- Clamps the rail of an octocopter's landing gear against a bracket under the body. Four per aircraft, 120 a year.
- Rail: 22 mm aluminium tube with a thin wall; its axis is the datum.
- Bracket above: the matching half of the clamp. It ends 0.5 mm above the rail's axis and has two M4 threads, 31 mm apart across the rail.
- Channel below: it runs across the rail and carries the payload. Its floor is 16 mm under the rail's axis, it is 17 mm wide inside, and the part stands in it. The two M4 screws come up through its floor, so the payload's 100 N per clamp hangs on the screws.
- The rail must neither slide nor turn in a rough landing, and must not be dented.
- Wet grass, mud, grit.

The cap works as a spacer and a clamp at once: the screws pull channel, cap and bracket together round the rail. It is a solid block that stays stiff under the screws, milled from 6061-T6 in two set-ups, tumbled and anodised black.

The saddle has the rail's own 22 mm diameter, so the thin tube is held round its side and not on a line. The top stops 0.5 mm below the rail's axis. With the bracket's 0.5 mm that leaves a 1 mm gap, and the screws always clamp the tube before the faces touch.

In plan it is 14 x 40 mm. The 14 mm leaves 1.5 mm on each side in the channel, and 40 mm leaves metal outside the 4.5 mm screw holes. The corners are rounded 3 mm.

Under the saddle 5 mm of metal remains, down to the flat base that rests on the channel's floor.

The model, in build123d:

```python
"""Hanger cap."""

from build123d import *

GEAR_D = 22
CLAMP_GAP = 1
HANGER_L = 40
HANGER_W = 14
HANGER_CORNER_R = 3
HANGER_PITCH = 31
CAP_H = 16
CLEAR = {3: 3.4, 4: 4.5}
height = CAP_H
screw_d = CLEAR[4]
screw_depth = CAP_H

with BuildPart() as block:
    with BuildSketch(Plane.XY.offset(-height)):
        RectangleRounded(HANGER_W, HANGER_L, HANGER_CORNER_R)
    extrude(amount=height - CLAMP_GAP / 2)
    Cylinder(GEAR_D / 2, HANGER_W + 2, rotation=(0, 90, 0), mode=Mode.SUBTRACT)
    with GridLocations(0, HANGER_PITCH, 1, 2):
        Hole(screw_d / 2, screw_depth)

result = block.part
```
